The front and side bumpers of a driverless vehicle end at right angles to each other, and this part closes the corner between them and feels a touch there. The datum is the upright line where the two end faces meet. From it each face reaches 32 mm outward, and both bumpers are hollow, soft and 74 mm high. Inside the corner goes a contact strip, 62 x 16 x 6 mm, standing upright and facing outward at 45 degrees. It must close when the corner is pressed in at creeping speed. A 2.5 mm lead enters from each bumper, 18 mm from the datum line and 8 mm above the underside. Floors are wet at night, and nothing may hang below the bumpers. Two per vehicle make 120 a year, so tooling has to stay simple.

A mitred joint of the bumper profile would leave a stiff, sharp edge and no place for a switch. A moulded quarter round of 32 mm radius carries the outline round the corner. EPDM stands water and stays soft.

The hollow is open below, so a plain core draws straight out and the mould needs only two parts. The walls are 3 mm and the top 4 mm. Inside, a flat seat 13 mm from the datum line takes the contact strip. Opposite it, a 3 mm rib grows from the outer wall and ends 2 mm short of the strip. A light touch does not close the switch, but a push of a few millimetres does.

The two lead openings are notches, 4 mm wide and 12 mm high, that start at the open underside. They need no side cores, and the leads can be laid in from below.

The part in FreeCAD (millimetres):

```python
"""Bumper corner."""

import FreeCAD as App
import Part
from FreeCAD import Vector

SKIRT_H = 74
SKIRT_D = 32
BUMPER_WALL = 3
SWITCH_T = 6
SWITCH_GAP = 2
CORNER_SEAT = 13
CORNER_LEAD = 17


def turned(points):
    half = Part.Face(Part.makePolygon([Vector(x, 0, z) for x, z in points + points[:1]]))
    return half.revolve(Vector(0, 0, 0), Vector(0, 0, 1), 90)


def corner_hollow():  # open below: a seat for an upright switch, a rib that presses it, and a notch for each lead
    height = SKIRT_H - 4
    hollow = Part.makeCylinder(SKIRT_D - BUMPER_WALL, height)
    hollow = hollow.common(Part.makeBox(SKIRT_D, SKIRT_D, height, Vector(BUMPER_WALL, BUMPER_WALL, 0)))
    seat = Part.makeBox(2 * CORNER_SEAT, 2 * SKIRT_D, height, Vector(-CORNER_SEAT, -SKIRT_D, 0))
    rib = Part.makeBox(SKIRT_D, BUMPER_WALL, height, Vector(CORNER_SEAT + SWITCH_T + SWITCH_GAP, -BUMPER_WALL / 2, 0))
    for solid in (seat, rib):
        solid.rotate(Vector(0, 0, 0), Vector(0, 0, 1), 45)
        hollow = hollow.cut(solid)
    notches = [
        Part.makeBox(BUMPER_WALL + 1, 4, 12, Vector(0, CORNER_LEAD + 1 - 2, 0)),
        Part.makeBox(4, BUMPER_WALL + 1, 12, Vector(CORNER_LEAD + 1 - 2, 0, 0)),
    ]
    return hollow.multiFuse(notches).removeSplitter()


corner = turned([(0, 0), (SKIRT_D, 0), (SKIRT_D, SKIRT_H - 2), (SKIRT_D - 2, SKIRT_H), (0, SKIRT_H)])
corner = corner.cut(corner_hollow())

result = corner.removeSplitter()
Part.show(result)
```
